- One sits at each end of a servo rotor. It holds the stack of steel plates together, and metal is cut from it to balance the rotor.
- Datum: the stack's end face.
- Shaft seat: 45 across. At the front end a shaft collar stands 10 from the datum.
- The magnets lie round the stack out to 49.6 from the axis, and end 0.5 inside the datum. Their flux must not be led away.
- The rotor is 100 across and turns in a bore of 102.
- It turns at 1,500 rpm and reaches about 100 °C. The ring must stay tight on the steel shaft.
- Quantity: 6,000 yearly.

A steel ring half a millimetre from the magnets would draw flux across their ends, so the ring is aluminium, 6061-T6.

Grip needs length and balancing needs radius, which gives two steps: a hub 58 mm across and 10 mm long, and a disc 98 mm across and 4 mm thick. A cut near the disc's rim corrects most for the metal removed. At 98 mm the disc stays inside the rotor's 100, so it can't touch the stator first.

The bore is 0.1 mm smaller than the shaft. That stresses the hub to at most 0.1/45 x 69 GPa = 153 MPa. Aluminium grows more than steel, by about 0.04 mm at 100 °C, so 0.06 mm of grip remains. The bore is chamfered at both ends to start the press.

It is turned from thick tube, with hub, disc and bore in one chucking, so they run true to each other.

CAD program (OpenSCAD, mm):

```openscad
// End ring. Clamps the rotor's stack and takes the balancing cuts; z = 0 lies on the stack

$fn = 180;

LEAD_IN = 0.5;
END_RING_D = 98;
END_RING_T = 4;
END_HUB_D = 58;
END_HUB_L = 10;
END_RING_GRIP = 0.1;
CORE_SEAT_D = 45;

bore = (CORE_SEAT_D - END_RING_GRIP) / 2;

// Revolves a half section, given as (radius, z), about the z axis.
module turned(points) {
    rotate_extrude() polygon(points);
}

turned([
    [bore + LEAD_IN, 0],
    [END_RING_D / 2, 0],
    [END_RING_D / 2, END_RING_T],
    [END_HUB_D / 2, END_RING_T],
    [END_HUB_D / 2, END_HUB_L],
    [bore + LEAD_IN, END_HUB_L],
    [bore, END_HUB_L - LEAD_IN],
    [bore, LEAD_IN]
]);
```
